A small bracket holds a camera or lamp on a robot's lid, and this piece joins it to the lid. Datum: the bracket's middle at its front end, x across, y rearward.

- Two upright cheeks stand on it, outer faces at x ±34, from y 0 to 130.
- The lid offers M6 threads at x ±44, y 8 and 68. The screw heads are 10 across.
- A lid screw's head, 13 across and 8 high, stands at x -5, y 118 and must stay clear.
- A round post reaches back to y -26.

The equipment weighs 5 kg. Allow 5 g, which is 250 N in any direction, 90 mm above the lid. The bracket lives outdoors and comes off whenever the lid is opened. 150 a year.

A flat plate of S235 does the job, laser cut and welded under the cheeks. It is 108 x 118 and 7.94 thick.

It spreads to x ±54, which leaves 10 mm outside each screw's centre. The heads start at x 39, 5 mm from the cheeks' outer faces, so there is room for a small weld and the screws stay in reach with the bracket built up.

At the rear it stops at y 106, 5.5 mm before the lid screw's head, and the cheeks overhang it by 24. At the front it reaches y -12, 14 mm from the post.

The load is small. 250 N at 90 mm, over screw rows 60 apart, pulls 375 N on a row. The thickness is there to keep the plate flat when the cheeks are welded on. The corners have a radius of 5, since hands work around it.

CAD program (FreeCAD, mm):

```python
"""Bracket foot."""

import FreeCAD as App
import Part
from FreeCAD import Vector

SIDES = (-1, 1)
CLEAR = {3: 3.4, 4: 4.5, 5: 5.5, 6: 6.6, 8: 9, 10: 11, 12: 13, 16: 17}  # clearance drills
RAIL_T = 7.94
FOOT_W, FOOT_L, FOOT_Y = 108, 118, 47
FOOT_SCREWS = [(s * 44, y) for s in SIDES for y in (8, 68)]

foot = Part.makeBox(FOOT_W, FOOT_L, RAIL_T, Vector(-FOOT_W / 2, FOOT_Y - FOOT_L / 2, 0))
corners = [e for e in foot.Edges if abs(e.CenterOfMass.z - RAIL_T / 2) < 1e-6]
foot = foot.makeFillet(5, corners)
for x, y in FOOT_SCREWS:
    foot = foot.cut(Part.makeCylinder(CLEAR[6] / 2, RAIL_T + 2, Vector(x, y, -1)))

result = foot
Part.show(result)
```
